The buyer wants the black sides of its serving robot to look as if large white wheels ran there. The real ones are hidden. Please draw that wheel as a piece of trim, one a side, 600 a year.

Its centre is the datum, 115 mm above the floor. A white cover's lower edge runs level 79 mm above the centre, then curves down ahead with a radius of 84 mm about a point 10 mm ahead and 5 mm below the centre. The black panel starts to round under 81 mm below the centre.

The panel is straight in height but bows lengthwise with a radius of 3 m. From 56 mm ahead of the centre it bends away with a radius of about 130 mm.

The trim carries nothing. It gets wiped daily and brushed by chair legs, and no screw should show.

A disc of 134 mm fills the space and leaves 12 mm of black below the white edge, and 14 mm above the panel's rounded hem.

It is cut by laser from 4 mm white acrylic with an adhesive back. The colour goes right through, so a scratch from a chair stays white, and no screws show. The thickness casts enough of an edge to read as a wheel.

Three windows make the spokes. Each is bounded by two arcs, with its tips rounded to 2 mm. They leave a rim 15 mm wide and spokes about 25 mm wide at the rim, which narrow to 22 mm at 40 mm from the centre and then grow towards the hub. The black panel shows through as the gaps.

The disc stays flat on a bowed panel. The gap at its rear edge is 0.7 mm, and about 1.2 mm at the front, where the panel bends away. I accept that line of shadow, but a thin film of adhesive would not bridge it: at 0.1 mm thick it touches only a band about 50 mm wide down the middle, and a cloth could catch the loose rim. So the adhesive must be black acrylic foam tape 1.5 mm thick, twice the rear gap, pressed down hard. Only the last 6 mm or so at the front may stay free. The same piece fits both sides.

CAD program (CadQuery, mm):

```python
"""Emblem. A three-spoked wheel."""

import cadquery as cq

EMBLEM_D = 134
EMBLEM_T = 4

window = (
    cq.Workplane("XY")
    .moveTo(36, -38)
    .threePointArc((52, 0), (36, 38))
    .threePointArc((22, 0), (36, -38))
    .close()
    .extrude(EMBLEM_T)
    .edges("|Z")
    .fillet(2)
)

result = cq.Workplane("XY").circle(EMBLEM_D / 2).extrude(EMBLEM_T)
for angle in (38, 158, 278):
    result = result.cut(window.rotate((0, 0, 0), (0, 0, 1), angle))
```
